Design the top cover for the base of a microplate robot. It has mains parts beneath it, and plates get spilled on it. Measure from the tower's axis, z from the bench.

- The lower housing's rim, 731 x 218 mm, ends at z = 95.
- Metal plates support the cover at z = 108, from x = 175 to 346 at both ends, y = ±103.
- The mains parts lie at the +x end. A drip tray hangs over them, under the metal plate, from x = 168 to 350.5, and leads what seeps through the cover past them.
- Discs 25.4 mm across stand with their undersides at z = 110.5, anchored to those plates, at (274, 0), (338, ±49) and (221, ±58.5), and turned 180° at the other end. The disc at (338, -49) has a 5.5 mm pin through it, and the others an M4 screw each. A rack puts 60 N on them.
- In the middle, pulleys reach z = 114, and a 168 mm turntable reaches 126. The 176 mm tower above it starts at 135.5.
- The arm sweeps at z = 135, and its gripper at 119 beyond 200 mm radius.

Limits: 850 x 260 mm. It's wiped with 70% ethanol. 400 a year, with little money for tooling.

The deck must shed liquid and let a rack's weight pass without bending. I pressure-form it from flame-retardant ABS with a 4 mm wall and 3.5° of draft, then trim, rout and paint it. One forming tool suits 400 a year.

Its flat ends, at z = 112, lie on the metal plates. Each disc sits in a routed recess 1.5 mm deep, which leaves 2.5 mm of sheet between disc and plate. The outermost discs overhang the plates' ends by 4.7 mm, which leaves at least 414 mm² bearing under each. Even 60 N on one disc presses only 60 / 414 mm² = 0.14 N/mm².

The pulleys stand higher than the flat ends, so the middle rises to a plinth at z = 125. A collar round the turntable goes on to 132, so a spill must stand 20 mm deep on the flat ends, or 7 mm on the plinth, before it reaches the pivot. The collar stays 3.5 mm below the tower.

The skirt ends at z = 93, 2 mm below the housing's rim and outside it, so liquid drips off outside. The flat ends have no holes but the ten under the discs, each with its screw or pin through it. An open 8 mm hole beside a rack would let a spill run onto the metal plates instead of off the skirt, and leave only the drip tray to keep it from the mains parts, so I rout none there.

The part in CadQuery (millimetres):

```python
"""Deck."""

from math import radians, tan
import cadquery as cq

DECK_L, DECK_W, DECK_R, DECK_WALL, DECK_DRAFT, DECK_EDGE = 741, 230, 8, 4, 3.5, 5
SKIRT_Z, DECK_Z, PLINTH_L, PLINTH_R, PLINTH_Z, COLLAR_D, COLLAR_Z = 93, 112, 348, 52, 125, 180, 132
ROOT_INSET, THINNED = 2.5, 0.25  # the sheet at the plinth's root, and under its top
DISC_D = 25.4
RECESS = 1.5
PIN_SHANK = 5.5
REACH = 274  # from the tower's axis to the middle of a rack, and of the gripper
PIN_XY, SEAT_XY = (338, -49), [(338, 49), (221, 58.5), (221, -58.5)]
RACK_Z = DECK_Z - DECK_WALL
CLEAR = {2: 2.4, 2.5: 2.9, 3: 3.4, 4: 4.5}


def both_ends(points):
    return [*points, *((-x, -y) for x, y in points)]


def drill(body, points, d, depth):
    """Holes down from the deck's top."""
    holes = cq.Workplane("XY", origin=(0, 0, DECK_Z)).pushPoints(points).circle(d / 2).extrude(-depth)
    return body.cut(holes)


def rounded_block(length, width, corner, bottom, height, taper):
    outline = cq.Sketch().rect(length, width).vertices().fillet(corner)
    return cq.Workplane("XY", origin=(0, 0, bottom)).placeSketch(outline).extrude(height, taper=taper)


def deck_body(inset, bottom):
    """The deck's outside, or with an inset its inside; the collar runs on upward."""
    grow = (SKIRT_Z - bottom) * tan(radians(DECK_DRAFT)) - inset
    plinth_top = PLINTH_Z + THINNED * bool(inset)
    slab, plinth = (
        rounded_block(
            length + 2 * grow, DECK_W + 2 * grow, corner + grow, bottom, top - inset - bottom, DECK_DRAFT
        )
        .edges(">Z")
        .fillet(DECK_EDGE - 0.8 * inset)
        for length, corner, top in ((DECK_L, DECK_R, DECK_Z), (PLINTH_L, PLINTH_R, plinth_top))
    )
    collar = cq.Solid.makeCone(
        COLLAR_D / 2 - inset + 0.7,
        COLLAR_D / 2 - inset - 0.3,
        COLLAR_Z - PLINTH_Z + 2 * DECK_WALL + 1,
        pnt=cq.Vector(0, 0, PLINTH_Z - DECK_WALL),
    )
    return (
        slab.union(plinth)
        .union(cq.Workplane(obj=collar))
        # the circle where the collar meets the plinth's top
        .edges(cq.selectors.NearestToPointSelector((0, 0, plinth_top - inset)))
        .fillet(2 + inset)
    )


deck = deck_body(0, SKIRT_Z).cut(deck_body(DECK_WALL, SKIRT_Z - 2))

# inside, the sheet cuts the corner at the plinth's root
root = rounded_block(
    PLINTH_L - 2 * ROOT_INSET, DECK_W - 2 * ROOT_INSET, PLINTH_R - ROOT_INSET, RACK_Z, DECK_EDGE, 36
).intersect(cq.Workplane("XY").box(DECK_L, DECK_W - 2 * (DECK_WALL + 2), 2 * DECK_Z))
deck = deck.cut(root)

# the collar ends at COLLAR_Z
deck = deck.cut(cq.Workplane("XY", origin=(0, 0, COLLAR_Z)).circle(COLLAR_D).extrude(COLLAR_Z))

seats, pins = both_ends([(REACH, 0), *SEAT_XY]), both_ends([PIN_XY])
deck = drill(deck, seats + pins, DISC_D + 0.4, RECESS)
deck = drill(deck, seats, CLEAR[4], DECK_WALL + 1)
deck = drill(deck, pins, PIN_SHANK + 0.5, DECK_WALL + 1)

result = deck
```
